Design the top half of a toy quadcopter's housing; 200,000 a year. Datum: craft centre, seam at z = 0. Rotor axes stand at (±73.5, ±73.5). The lower half copies your seam outline. It offers 2 mm locating holes at (0, 45) and (0, −50). Screws 1.4 × 4, heads at z = −2, rise 25, 42 and 69 mm inboard of each rotor, through 3.2 mm sockets 1 mm deep.

Each drive frame must be held down at z = 0: on a ring of 10.4 to 11.4 mm radius, at 0° and ±80° from the arm, and on an eye of 3.6 mm radius round the first screw. Lift is 0.4 N per rotor. The motor, 8.5 mm across and 11.55 inboard, ends at z = 16.7; its leads need 2.5 more, and it needs air. A 4.4 mm spindle leaves on the rotor axis. Hold down a lamp 33.5 inboard, back at z = −3.2, and two 2 mm leads leaving at (−19, −37), 20° off x, centred at z = −1.3.

This is one thin cover that also holds down drives, lamps and supply leads, so I mould it in ABS with a 0.9 mm wall and a flat parting at the seam. All bosses, ribs and posts point down and leave the tool in one pull.

Each screw boss is 3 mm across and enters its socket by 1 mm, so the spigots take shear between the halves. Two 1.8 mm dowels locate the shell first. Three ribs per pod reach in to 9.8 mm radius and so cross the ring's full width; a fourth crosses the eye.

A hump covers motor and spindle. Its top is at z = 20.1, which is the motor's end, 2.5 mm for the leads and the wall. The spindle's hole is 5.6 mm, 0.6 mm clear all round. A 6 mm hole over the motor and a window in each flank let the rotor's wash through. A 1.4 mm post stands between the lamp's legs, and one rib presses on the leads.

CAD program (build123d, mm):

```python
"""Upper shell."""

import math
from functools import cache
from itertools import accumulate
from build123d import *

ROTOR_PITCH = 147
REACH = ROTOR_PITCH / math.sqrt(2)
ARMS = {"front left": 135, "front right": 45, "rear right": 315, "rear left": 225}
WALL, DRAFT, FINE_DRAFT, LEAD_IN = 0.9, 1, 0.6, 0.3
CANOPY = [(-58, 11.2, 9.5, 7.5, 7), (-47, 15.6, 12.3, 8.2, 11), (-33, 21, 15.3, 8.8, 15), (-14, 26.4, 18, 10, 19), (2, 26.5, 18.5, 11.4, 20.1),
          (18, 26.1, 18.2, 12, 19), (30, 24, 16.6, 11, 16), (38, 20.4, 14.3, 9.6, 13.2), (44, 15.6, 11.4, 8, 10), (52, 7.8, 6.2, 4.8, 5)]
BELLY = [(*row[:2], *under) for row, under in zip(CANOPY, [(6.5, 4.5), (9, 9.5), (10, 15.5), (14, 17), (14, 17), (14, 17), (13, 16.6), (11, 15), (9, 10.6), (5, 4)])]
NOSE_Y, TAIL_Y, NOSE_RAKE, TAIL_RAKE, END_BLEND, BELLY_Z = 50.5, -55.5, 20, 14, 2.2, -14
POD_R, POD_TOP, POD_Z, KEEL_Z, ROOT_BLEND = 12.5, 5.8, -8.3, -6, 3
ARM_TOP = [(-88, 10, 4, 7.4, 4.8, 1.4), (-70, 9.1, 4, 6.9, 4.2, 1.3), (-45, 7.5, 4, 6.2, 2.9, 1.3), (-25, 6.4, 4.2, POD_TOP, 1.2, 1.5),
           (-19, 7, 4.6, POD_TOP, 0.5, 2.2), (-11.5, 9.4, 5, POD_TOP, 0, 4.4), (-6, 11.5, 5.5, POD_TOP, 0, 6), (0, POD_R, 5.5, POD_TOP, 0, 7)]
ARM_UNDER = [(*row[:2], *under) for row, under in zip(ARM_TOP, [(7, -KEEL_Z), (6.5, -KEEL_Z), (5.2, -KEEL_Z), (4, 6.2), (3.4, 7.3), (2.6, -POD_Z), (2.4, -POD_Z), (2.4, -POD_Z)])]
SKIRT = 0.4  # half the share of a section's lowest leg by which a loft runs on past the seam
SMALL_PILOT = 1.1
SHELL_SCREWS_X = (-25, -42, -69)
SMALL_BOSS_D = 3
SPIGOT = 1
WELL_BOSS_D = 5
DOWELS_Y = (45, -50)
DOWEL_D = 1.8
MODULE = 0.3
PINION_TEETH = 11
GEAR_TEETH = 66
MOTOR_X = -MODULE * (PINION_TEETH + GEAR_TEETH) / 2
MOTOR_L = 20
MOTOR_Z = -3.3
MOTOR_TOP, MOTOR_FLOAT, LEAD_ROOM = MOTOR_Z + MOTOR_L, 0.5, 2.5
LEDGE_ANGLES = (-80, 0, 80)
HOLD_DOWN_R = 9.8
COLLAR_D = 4.4
HUMP, HUMP_DRAFT, HUMP_TOP, MOTOR_WINDOW_D = [(4.6, 3.4, 3.2), (-13.2, 7.3, 6), (-22.6, 0, 2.5)], 3, MOTOR_TOP + LEAD_ROOM + WALL, 6
HUMP_VENT_X, HUMP_VENT_L, HUMP_VENT_TOP = -7.5, 11, 17.8
LED_X = -33.5
LED_Z = -4.2
LED_PLAY = 0.15
LEAD_D = 2
LEAD_NOTCH = (-19, -37)
LEAD_ANGLE = 20
LEAD_Z = -1.3
LEAD_GRIP_X, LEAD_GRIP_GAP = 2.8, 0.8 * LEAD_D
ON_BASE = (Align.CENTER, Align.CENTER, Align.MIN)
AT_NOTCH = Pos(LEAD_NOTCH) * Rot(0, 0, LEAD_ANGLE)
ON_ARMS = [Rot(0, 0, angle) * Pos(REACH, 0, 0) for angle in ARMS.values()]


def tan(degrees):
    return math.tan(math.radians(degrees))


def pillar(d, z0, z1, draft=DRAFT, mode=Mode.ADD):
    """A round boss or hole, d across at z0, that widens toward z1."""
    radii = [d / 2, d / 2 + abs(z1 - z0) * tan(draft)][:: 1 if z1 > z0 else -1]
    with Locations((0, 0, min(z0, z1))):
        if draft:
            Cone(*radii, abs(z1 - z0), align=ON_BASE, mode=mode)
        else:
            Cylinder(d / 2, abs(z1 - z0), align=ON_BASE, mode=mode)


def peg(d, tip, root, draft=DRAFT):
    """A boss or pin, d across behind its chamfered tip, that widens toward its root."""
    neck = tip + math.copysign(LEAD_IN, root - tip)
    pillar(d - 2 * LEAD_IN, tip, neck, 45)
    pillar(d, neck, root, draft)


def drafted(face, z0, z1, draft=DRAFT):
    """The outline at its true size at z0, widening toward z1."""
    solid = Solid.extrude(Pos(0, 0, z0) * face, (0, 0, z1 - z0))
    sides = [f for f in solid.faces() if abs(f.normal_at().Z) < 0.5]
    return solid.draft(sides, Plane((0, 0, z0), z_dir=(0, 0, z0 - z1)), draft) if draft else solid


def rib(length, width, z0, z1, draft=DRAFT, mode=Mode.ADD):
    """A rib or slot, at its true size at z0, that widens toward z1."""
    add(drafted(Face.make_rect(length, width), z0, z1, draft), mode=mode)


def stations(rows, count, level=False):
    """Rows at even steps, on curves through the given ones that never overshoot; level: the last runs out straight."""
    rates = [[(v - u) / (b[0] - a[0]) for u, v in zip(a, b)] for a, b in zip(rows, rows[1:])]
    inner = [[2 * p * q / (p + q) if p * q > 0 else 0 for p, q in zip(a, b)] for a, b in zip(rates, rates[1:])]
    slopes, out = [rates[0], *inner, [1] + [0] * len(rows[0][1:]) if level else rates[-1]], []
    for i in range(count):
        x = rows[0][0] + (rows[-1][0] - rows[0][0]) * i / (count - 1)
        k = max(j for j in range(len(rows) - 1) if rows[j][0] <= x)
        h = rows[k + 1][0] - rows[k][0]
        t = (x - rows[k][0]) / h
        out.append([(1 - t) ** 2 * ((1 + 2 * t) * a + t * h * p) + t * t * ((3 - 2 * t) * b + (t - 1) * h * q) for a, b, p, q in zip(rows[k], rows[k + 1], slopes[k], slopes[k + 1])])
    return out


def canopy_section(seam, shoulder, spine, h):
    """Control points from the seam over flank, shoulder and spine to the middle."""
    return [(seam, 0), (seam - 0.05 * h, 0.27 * h), (shoulder + 0.45 * (seam - shoulder), 0.5 * h), (shoulder, 0.62 * h),
            (spine + 0.55 * (shoulder - spine), 0.81 * h), (spine, 0.86 * h), (spine - 0.13 * h, 0.945 * h), (0, 1.06 * h)]


def trough_section(seam, flank, h):
    """Control points from the seam round the flank to a flat middle."""
    return [(seam, 0), (seam - 0.04 * h, 0.55 * h), (seam - 0.04 * h - 0.4 * flank, h), (seam - flank, h), (0, h)]


def gable_section(seam, flank, h, fall, crest):
    """Control points from the seam round the flank, and up a slope to the rounded ridge."""
    eave = seam - 0.04 * h - 0.4 * flank
    return [(seam, 0), (seam - 0.04 * h, 0.55 * (h - fall)), (eave, h - fall * eave / seam), (crest, h - fall * crest / seam), (0, h)]


def half_sections(rows, section, wall, count, level=False):
    """Each station's control points, set in by the wall, with a skirt below the seam."""
    nets, out = [[Vector(r[0], y, z) for y, z in section(*r[1:])] for r in stations(rows, count, level)], []
    for i, net in enumerate(nets):
        before, after = nets[max(i - 1, 0)], nets[min(i + 1, count - 1)]
        legs = [Vector(0, q.Z - p.Z, p.Y - q.Y).normalized() for p, q in zip(net, net[1:])]
        normals = [Vector(0, 1, 0), *((p + q).normalized() for p, q in zip(legs, legs[1:])), Vector(0, 0, 1)]
        leans = [0 if level and i == count - 1 else n.dot(b - a) / (b.X - a.X) for n, a, b in zip(normals, before, after)]
        net = [p - n * (wall * math.hypot(1, lean) / n.dot(leg)) for p, n, lean, leg in zip(net, normals, leans, [*legs, legs[-1]])]
        down = (net[0] - net[1]) * SKIRT
        out.append([net[0] + down * 2, net[0] + down, *net[1:]])
    return out


def curve(points):
    """An edge on these control points, faired so that its curvature has no jumps."""
    if len(points) < 4:
        return Edge.make_bezier(*points) if len(points) == 3 else Edge.make_line(*points)
    spans = [SKIRT if (k == 0 and points[0].Z < 0) or (k == len(points) - 3 and points[-1].Z < 0) else 1 for k in range(len(points) - 2)]
    knots, count = list(accumulate(spans)), 4 * len(spans)
    arcs = Edge.make_bspline(points, [0, 0, 0, *knots, knots[-1], knots[-1]], 2)
    step = arcs.length / count
    return Edge.make_spline([arcs @ (k / count) for k in range(count + 1)], [(arcs % 0) * step, (arcs % 1) * step], parameters=list(range(count + 1)), scale=False)


def whole_section(half, creases=()):
    points = half + [Vector(p.X, -p.Y, p.Z) for p in half[-2::-1]]
    ends = [0, *creases, *(len(points) - 1 - c for c in creases[::-1]), len(points) - 1]
    return Wire([*(curve(points[a : b + 1]) for a, b in zip(ends, ends[1:])), Edge.make_line(points[-1], points[0])])


def arm_loft(rows, section, wall):
    """An arm that swells into its pod, whose outer half is the last section turned about the rotor."""
    sections = [whole_section(half, (4,)) for half in half_sections(rows, section, wall, 36, level=True)]
    profile = Face(sections[-1]).split(Plane.XZ, Keep.BOTTOM)
    return Solid.make_loft(sections).fuse(Solid.revolve(profile, 180, -Axis.Z))


@cache
def skin(upper, wall):
    """Body and arms of one shell as a solid, open side down: the outside, or with a wall the room in it, which runs 1 past the seam."""
    rows, section, creases = (CANOPY, canopy_section, (4, 6, 7)) if upper else (BELLY, trough_section, ())
    hull = Solid.make_loft([whole_section(h, creases) for h in half_sections(rows, section, wall, 23)]).rotate(Axis.Z, 90)
    arm = arm_loft(ARM_TOP, gable_section, wall) if upper else arm_loft(ARM_UNDER, trough_section, wall)
    top = 30 if upper else -BELLY_Z - wall
    nose, tail = NOSE_Y - wall * math.hypot(1, tan(NOSE_RAKE)), TAIL_Y + wall * math.hypot(1, tan(TAIL_RAKE))
    with BuildPart() as shape:
        add(hull)
        for place in ON_ARMS[1:3]:
            add(place * arm)
        split(bisect_by=Plane.XY.offset(-1))
        for end in (1, -1):
            root = shape.edges().sort_by(lambda e: (e @ 0.5 - Vector(23, end * 23, 6)).length)[0]
            fillet(root, ROOT_BLEND + wall)
        split(bisect_by=Plane.YZ)
        mirror(about=Plane.YZ)
        with BuildSketch(Plane.YZ):
            Polygon((nose + 2 * tan(NOSE_RAKE), -2), (nose + 20, -2), (nose + 20, top), (nose - top * tan(NOSE_RAKE), top), align=None)
            Polygon((tail - 20, -2), (tail - 2 * tan(TAIL_RAKE), -2), (tail + top * tan(TAIL_RAKE), top), (tail - 20, top), align=None)
        extrude(amount=22, both=True, mode=Mode.SUBTRACT)
        ends = [f for f in shape.faces().filter_by(GeomType.PLANE) if abs(f.normal_at().Y) > 0.8]
        fillet([e for f in ends for e in f.edges() if (e @ 0.5).Z > 0], END_BLEND - wall)
        if not upper:
            split(bisect_by=Plane.XY.offset(top), keep=Keep.BOTTOM)
            fillet(shape.faces().filter_by(Plane.XY).sort_by(Axis.Z)[-1].edges(), END_BLEND - wall)
        if not wall:
            split(bisect_by=Plane.XY)
    return shape.part


def hump(wall):
    """The cover over motor and rotor shaft, or the room in it."""
    with BuildPart() as shape:
        with BuildSketch() as plan:
            corners = HUMP + [(x, -y, r) for x, y, r in HUMP[-2::-1]]
            Polygon(*[c[:2] for c in corners], align=None)
            if wall:
                offset(amount=-wall, kind=Kind.INTERSECTION)
            for x, y, radius in corners:
                fillet(plan.vertices().sort_by_distance((x, y, 0))[0], radius - wall)
        add(drafted(plan.sketch.face(), HUMP_TOP - wall, 3 - wall, HUMP_DRAFT))
        fillet(shape.edges().group_by(Axis.Z)[-1], 1.5 - wall)
    return shape.part


def hump_vents():
    """A window in each flank of the hump, through which the rotor's wash cools the motor."""
    with BuildPart() as vents:
        with BuildSketch(Plane.XZ) as side:
            with Locations((HUMP_VENT_X, 0)):
                Trapezoid(HUMP_VENT_L + 1, HUMP_VENT_TOP, 87, align=(Align.CENTER, Align.MIN))
            fillet(side.vertices().group_by(Axis.Y)[-1], 2)
        extrude(amount=POD_R, both=True)
        add(hump(0), mode=Mode.INTERSECT)
    return vents.part


@cache
def upper_openings():
    with BuildPart() as cuts:
        with Locations(*ON_ARMS):
            pillar(COLLAR_D + 1.2, HUMP_TOP - WALL, HUMP_TOP + 1, 2)
            with Locations((MOTOR_X, 0)):
                pillar(MOTOR_WINDOW_D, HUMP_TOP - WALL, HUMP_TOP + 1, 2)
    return cuts.part


@cache
def upper_outside():
    with BuildPart() as shape:
        add(skin(True, 0))
        with Locations(*ON_ARMS):
            add(hump(0))
        add(upper_openings(), mode=Mode.SUBTRACT)
    return shape.part


@cache
def upper_fittings():
    """Screw bosses, dowels, and the ribs and posts that hold carriers, motors, lights and the supply lead down."""
    with BuildPart() as arm:
        with Locations((LED_X, 0)):
            pillar(1.4, LED_Z + 1 + LED_PLAY, 9, FINE_DRAFT)
        with Locations((SHELL_SCREWS_X[0], 0)):
            rib(WELL_BOSS_D + 2, WALL, 0, POD_TOP, FINE_DRAFT)
        with Locations(*[(x, 0) for x in SHELL_SCREWS_X]):
            peg(SMALL_BOSS_D, -SPIGOT, 9)
            pillar(SMALL_PILOT, -SPIGOT, 9, 0, Mode.SUBTRACT)
        with Locations(*[Rot(0, 0, a) * Pos(HOLD_DOWN_R + 2, 0) for a in LEDGE_ANGLES]):
            rib(4, WALL, 0, POD_TOP, FINE_DRAFT)
        with Locations((MOTOR_X, 0)), GridLocations(0, MOTOR_WINDOW_D + 4, 1, 2):
            rib(WALL, 3.6, MOTOR_TOP + MOTOR_FLOAT, HUMP_TOP, FINE_DRAFT)
    with BuildPart() as fittings:
        with Locations(*ON_ARMS):
            add(arm.part)
        with Locations(*[(0, y) for y in DOWELS_Y]):
            peg(DOWEL_D, -2, 12, FINE_DRAFT)
        with Locations(AT_NOTCH * Pos(LEAD_GRIP_X, 0)):
            rib(WALL, 2 * LEAD_D, LEAD_Z + LEAD_GRIP_GAP / 2, 12, FINE_DRAFT)
    return fittings.part


@cache
def upper_room():
    with BuildPart() as room:
        add(skin(True, WALL))
        with Locations(*ON_ARMS):
            add(hump(WALL).fuse(hump_vents()))
        add(upper_fittings(), mode=Mode.SUBTRACT)
    return room.part


def upper_spigots():
    """The ends of bosses, posts and dowels, which enter the lower shell."""
    with BuildPart() as ends:
        add(upper_fittings())
        with Locations((0, 0, LED_Z)):
            Box(2 * REACH, 2 * REACH, -LED_Z, align=ON_BASE, mode=Mode.INTERSECT)
    return ends.part


with BuildPart() as shell:
    add(upper_outside())
    add(upper_room(), mode=Mode.SUBTRACT)
    add(upper_spigots())

result = shell.part
```
